A robot puppy wags a short, upturned tail. This part is the tail's inside: it joins the drive to a stretchy fur sleeve.

Origin: the middle of the tail's root. The drive's axis points rearward and 35° upward from there.
- Drive: a tang of 6 × 10 mm, the 6 across the body, reaches 9 mm out along the axis. It has a 1.6 mm cross hole at 5 mm.
- Body wall: flat, square to the axis, 1 mm from the origin toward the body. The tang stands on a 13 mm journal, which turns in a 13.2 mm hole in this wall and ends 0.2 mm outside it. It may take a push on the tail, but mustn't rub in use.
- Sleeve: centred 18 mm back and 17 up at its lower part, 25 back and 44 up near the tip. Its inside radius is 15 to 17 mm, and it closes 62 mm up.
- Motion: 30° each way about the axis, up to 3 times a second.
- Load: a 90 N pull at the tip, away from the root.
- The sleeve must look full, and come off for washing.
- 30,000 a year.

Swinging three times a second calls for a light part, and a child's grip for a tough one. Polypropylene gives both, and a spine with ribs fills the sleeve without a solid lump.

The spine curves upward in the middle plane, so the mould parts there. Its section is a cross: 3 × 10 mm and 12 × 2.4 mm, stiff both sideways and fore and aft. The curve stands up to 8.7 mm off the line of a 90 N pull, which gives some 785 N mm and, with the direct pull, about 17 MPa. Polypropylene yields at 25 MPa or more, so it holds.

Six level ribs of 16.5 to 11.5 mm radius carry the sleeve. It is stretched over them, so it stays on and can still be pulled off.

At the root, a hub of 10 × 14 mm takes the tang in a socket. One 2 mm screw passes the hub's near wall and bites the tang. The hub ends 0.2 mm from the body's wall, clear in use, but borne by it when the tail is pushed, at the four corners that reach past the journal's hole.

The part in CadQuery (millimetres):

```python
"""Tail core. A stiff spine of cross-shaped section; its hub bears on the torso's end wall when the tail is pushed.

The origin is the middle of the tail's root; z runs out along the drive's axis, and x across the body.
TAIL_AT and TAIL_SPINE are in the whole puppy's frame, with y rearward and z up."""

import math
import cadquery as cq

TAIL_AT = (0, 173, 85)
TAIL_RISE = 35
WALL = 2
DRAFT = 0.6
PLAY = 0.2
PILOT = 1.6
CLEAR = 2.2
END_WALL = -1
TANG_SIZE, TANG_SCREW = (6, 10, 9), 5
SPINE_SIZE, SPINE_WEB = (3, 10), (12, 2.4)  # the tail core's cross-shaped section
TAIL_SPINE = ((181.6, 91), (192, 107), (195.5, 114), (197.5, 121), (198, 128), (198, 135), (198, 141))  # y, z
TAIL_RIBS = (16.5, 16, 16, 15.5, 14.5, 11.5)  # radii; the sleeve is stretched over them


def sind(angle):
    return math.sin(math.radians(angle))


def cosd(angle):
    return math.cos(math.radians(angle))


def tand(angle):
    return math.tan(math.radians(angle))


TAIL_AXIS = cq.Vector(0, cosd(TAIL_RISE), sind(TAIL_RISE))
TAIL_PLANE = cq.Plane(TAIL_AT, (1, 0, 0), TAIL_AXIS)


def tang_socket():
    wide, thick, top = TANG_SIZE
    length = top - END_WALL - PLAY
    grow = length * tand(DRAFT)
    return (
        cq.Workplane("XY", origin=(0, 0, top - length))
        .rect(wide + 2 * grow, thick + 2 * grow)
        .workplane(offset=length)
        .rect(wide, thick)
        .loft(ruled=True)
    )


TAIL_HUB = (TANG_SIZE[0] + 2 * WALL, TANG_SIZE[1] + 2 * WALL, TANG_SIZE[2] + 3)

spine = [TAIL_PLANE.toLocalCoords(cq.Vector(0, y, z)) for y, z in TAIL_SPINE]
up = (0, -cosd(TAIL_RISE), sind(TAIL_RISE))
foot = END_WALL + PLAY

hub = cq.Sketch().rect(TAIL_HUB[1], TAIL_HUB[2] - foot).vertices().fillet(1)
core = (
    cq.Workplane("YZ", origin=(0, 0, (TAIL_HUB[2] + foot) / 2))
    .placeSketch(hub)
    .extrude(TAIL_HUB[0] / 2, both=True, taper=1)
)
for a, b in zip(spine, spine[1:]):
    for (wide, thick), taper in ((SPINE_SIZE, 0), (SPINE_WEB, 1)):
        core = core.union(
            cq.Workplane(cq.Plane((a + b) * 0.5, b - a, (1, 0, 0)))
            .rect((b - a).Length + 1, thick)
            .extrude(wide / 2, both=True, taper=taper)
        )
for at, radius in zip(spine[1:], TAIL_RIBS):  # level ribs that fill the sleeve
    core = core.union(
        cq.Workplane(cq.Plane(at, up, (1, 0, 0)))
        .polyline([(-1.5, 0), (1.5, 0), (0.8, radius), (-0.8, radius)])
        .close()
        .revolve(360, (0, 0), (1, 0))
    )
core = core.cut(tang_socket())

screw = cq.Workplane("YZ", origin=(0, 0, TANG_SCREW))
core = core.cut(screw.circle(CLEAR / 2).extrude(TAIL_HUB[0]))
core = core.cut(screw.circle(PILOT / 2).extrude(-TAIL_HUB[0]))

result = core
```
